Background: a motor drives a carriage up and down in front of an aluminium plate 12 mm thick. If a limit switch fails, something solid must end the travel at each end.

- The motor can push with 1,800 N before its current is cut, at up to 20 mm/s.
- The carriage's back face runs 28 mm in front of the plate.
- The carriage holds a round column, whose nearest side runs 51 mm in front of the plate.
- The carriage and all that it carries weigh about 37 kg.
- Contact must happen 195 mm from the plate's middle; the plate ends at 210 mm.
- A limit switch begins 30 mm to one side of the centre line, at nearly the same height.
- The piece must come off from the front, for service.
- Needed: 40 a year.

Between the contact plane and the plate's end there are 15 mm, so the block is 15 mm high. It is 50 mm wide, which leaves 5 mm to the switch. It stands 40 mm out, so the carriage meets it over the last 12 mm, and 11 mm stay free to the column.

The lower stop also bears the weight, about 360 N, so it takes up to 2,160 N. The force then acts about 34 mm from the plate: 2,160 x 34 = 73 N m. At the foot, less two round 6.6 mm holes, the section modulus is 1,850 mm³, and the stress is 40 MPa. 6061-T6 yields near 275 MPa.

The screws decide more than the block. It tips over an edge 7.5 mm from their line, so they must hold 9.8 kN, or 4.9 kN each. Two M6 screws of class 8.8, tightened to about 9 kN, keep it seated. Their heads sink into counterbores 10 mm deep.

The screws are 40 mm long and cannot be drawn in the narrow gap before the column. The lower stop comes off from the front once the column is raised. The upper one misses that need: the column must be lifted out first. Two blocks 18 mm wide must replace it, one on each side of the column, each with one M6 screw 62 mm from the centre line, and the plate's threads must move with them. There the screws can be drawn past the column, whose side is 55 mm out, and the blocks end 2 mm short of the carriage's guide blocks, which begin 73 mm out. Even if one block took the whole 1,800 N, or 61 N m, its stress would be 92 MPa and its screw would have to hold 8.2 kN, which is still under 9 kN.

The block is milled from flat bar, with both holes drilled from the front.

CAD program (build123d, mm):

```python
"""Lift stop."""

from functools import cache
from build123d import *

LIFT_STOP = (50, 15, 40)
LIFT_STOP_SCREWS = [(-14, 0), (14, 0)]
CLEAR = {2.5: 2.9, 3: 3.4, 4: 4.5, 5: 5.5, 6: 6.6, 8: 9}
HEAD_D = {2.5: 4.5, 3: 5.5, 4: 7, 5: 8.5, 6: 10, 8: 13}
ADD = Mode.ADD
CUT = Mode.SUBTRACT
HERE, MIDDLE = Location(), [(0, 0)]


def block(x0, x1, y0, y1, z0, z1, on=HERE, mode=ADD):
    with Locations(on * Pos((x0 + x1) / 2, (y0 + y1) / 2, (z0 + z1) / 2)):
        Box(abs(x1 - x0), abs(y1 - y0), abs(z1 - z0), mode=mode)


def rod(d, z0, z1, spots=MIDDLE, on=HERE, mode=ADD):
    with Locations(*[on * Pos(x, y, (z0 + z1) / 2) for x, y in spots]):
        Cylinder(d / 2, abs(z1 - z0), mode=mode)


def hole(d, z0, z1, spots=MIDDLE, on=HERE):
    rod(d, z0, z1, spots, on, CUT)


def sunk(m, sink, depth, spots, on=HERE):
    """Counterbored holes for cap screws, down from a face."""
    hole(CLEAR[m], -depth, 0, spots, on)
    hole(HEAD_D[m] + 1, -sink, 0, spots, on)


@cache
def make_lift_stop():
    """Takes the motor's full force if a limit switch fails.

    z = 0 is the plate's front face; y runs along the travel, from the block's middle, 202.5 mm from the plate's middle.
    """
    wide, high, deep = LIFT_STOP
    with BuildPart() as part:
        block(-wide / 2, wide / 2, -high / 2, high / 2, 0, deep)
        sunk(6, 10, deep, LIFT_STOP_SCREWS, Pos(0, 0, deep))
    return part.part


result = make_lift_stop()
```
